- An ornament that should pass for the metal joint of the elbow on a robot's fixed arm. Two per robot, 6,000 a year.
- Datum: centre of the socket's flat floor in the plastic arm cover; heights are measured outward from it.
- Socket: 30.3 mm across at the floor, slightly wider toward its mouth. A trim panel round it has a 30.5 mm hole.
- Arm surface: 8.4 mm above the floor at the centre. At the socket's edge it is 5.0 mm in front, 5.3 mm at the bottom and 4.9 mm between the two; 8.8 mm at the top and at the rear, and 9.5 mm between those.
- It must not catch sleeves or cloths, and should stay put for good without visible fixings.
- No load beyond a knock. Wiped with a damp cloth.

The cap carries nothing, so looks and touch decide. Aluminium bar, domed, parted off and then faced on the back, gives a real metal face without a mould or die. Dark grey anodising stands up to wiping.

The diameter is 30 mm, which leaves 0.15 mm all round for the adhesive and still centres the cap. A 0.5 mm chamfer at the bottom leads it in.

The height is a compromise with the arm's sloping surface. The straight side is 5 mm high, so at the lowest edge 0.1 mm of it shows above the arm. At the upper rear it ends 4.5 mm below the arm, and leaves a hollow that has to be wiped out. A rounded edge and a shallow dome add 4 mm and bring the middle to 9 mm, 0.6 mm proud. A flat disc of 9 mm would stand 4.1 mm out at the lowest edge and catch a cloth. A sharp corner between side and dome could catch one too, as it would stand up to 1.1 mm proud. The corner therefore has a radius of 1.5 mm, which takes 1 mm off the straight side. The back is flat and is bonded to the socket's floor.

The part in OpenSCAD (millimetres):

```openscad
// Elbow cap.

$fn = 96;

ELBOW_CAP_D = 30;
ELBOW_CAP_HIGH = 6;         // to the corner between side and dome, before it is rounded
ELBOW_CAP_DOME = 3;
ELBOW_CAP_EDGE = 1.5;       // radius of that corner, which stands proud of the arm in front and below and must not catch a cloth
ELBOW_CAP_CHAMFER = 0.5;

// points of an arc about [0, z] or [x, z], with angles measured from the vertical
function arc(centre, r, from, to, steps) =
    [for (i = [0 : steps])
        let (a = from + (to - from) * i / steps)
        centre + r * [sin(a), cos(a)]];

module half() {
    r = ELBOW_CAP_D / 2;
    dome_r = (r * r + ELBOW_CAP_DOME * ELBOW_CAP_DOME) / (2 * ELBOW_CAP_DOME);
    dome_z = ELBOW_CAP_HIGH + ELBOW_CAP_DOME - dome_r;

    // the rounded corner touches the side and the dome from within
    edge_x = r - ELBOW_CAP_EDGE;
    edge_a = asin(edge_x / (dome_r - ELBOW_CAP_EDGE));
    edge_z = dome_z + (dome_r - ELBOW_CAP_EDGE) * cos(edge_a);

    dome = arc([0, dome_z], dome_r, edge_a, 0, 32);

    polygon(concat(
        [[0, 0], [r - ELBOW_CAP_CHAMFER, 0], [r, ELBOW_CAP_CHAMFER]],
        arc([edge_x, edge_z], ELBOW_CAP_EDGE, 90, edge_a, 16),
        [for (i = [1 : len(dome) - 1]) dome[i]]
    ));
}

rotate_extrude() half();
```
